When a child pushes a prosthetic forearm against its elbow stop, 30 N on the palm becomes 6.6 N m at the elbow. Your part takes that torque from the steel axle into the forearm's plastic ear, both ways and without play.

Datum is the elbow axis, with the wrist forward. The axle ends in a 16 mm flange, 23.5 mm from the arm's middle, and on it a 10 mm square with 1 mm corner radii, 1.85 high. An M5 screw in the axle's end pulls ear and axle together.

The ear is 3.4 mm thick, its outside 27.6 from the middle. It extends about 10 mm above the axis and 9.5 behind it; forward, the wall carries on for well over 50 mm. Its seat can be moulded to suit you, but you must slide in from the rear. Sweat reaches the joint. 800 a year.

Plastic can take 6.6 N m only if the force acts far from the axis. So the part is a flat arm that reaches 34 mm forward in the ear. Its upper edge is nearly straight and its lower edge rises to a 1.4 mm tip. That makes a wedge, which can be drawn tight in a matching seat and then has no play in either direction.

Hard-rolled 301 stainless, 1.5 mm thick, fits inside the ear. In the 12 mm wide neck even the full torque gives only 6600 / (1.5 × 12² / 6) = 180 MPa.

The hub is 18 mm across, which leaves 4 mm beside the square and stays inside the ear's edge. The square hole is 0.03 mm under size and pressed on the axle, so there is no play at that end either.

At 800 a year a laser cuts the outline without a die. The square is then broached, because a press fit needs truer flanks than a laser leaves.

The model, in CadQuery:

```python
"""Torque strip."""

import math
import cadquery as cq

DRAFT = 0.55
STRIP_T = 1.5
STRIP_W = 12
STRIP_TIP, STRIP_TIP_W, STRIP_TAPER = -34, 1.4, -17
STRIP_HUB_D, STRIP_NECK_R = 18, 3
STRIP_TIP_TOP = STRIP_W / 2 + STRIP_TIP * math.tan(math.radians(DRAFT))  # its upper edge follows the seat's draft
DRIVE_W, DRIVE_R, DRIVE_PRESS = 10, 1, 0.03  # the strip is pressed on this square, so it has no play on the axle


def strip_blank():
    half = STRIP_W / 2
    blank = (
        cq.Workplane("XY")
        .polyline([(0, half), (STRIP_TIP, STRIP_TIP_TOP), (STRIP_TIP, STRIP_TIP_TOP - STRIP_TIP_W), (STRIP_TAPER, -half), (0, -half)])
        .close()
        .extrude(STRIP_T)
        .union(cq.Workplane("XY").circle(STRIP_HUB_D / 2).extrude(STRIP_T))
    )
    blank = blank.edges("|Z").filter(lambda e: -STRIP_HUB_D / 2 < e.Center().x < -1).fillet(STRIP_NECK_R)
    blank = blank.edges("|Z and <X").fillet(0.6)
    blank = blank.edges("|Z").filter(lambda e: abs(e.Center().x - STRIP_TAPER) < 1).fillet(6)
    return blank


under = DRIVE_PRESS

drive = (
    cq.Workplane("XY")
    .rect(DRIVE_W - under, DRIVE_W - under)
    .extrude(STRIP_T)
    .edges("|Z")
    .fillet(DRIVE_R)
)

result = strip_blank().cut(drive)
```
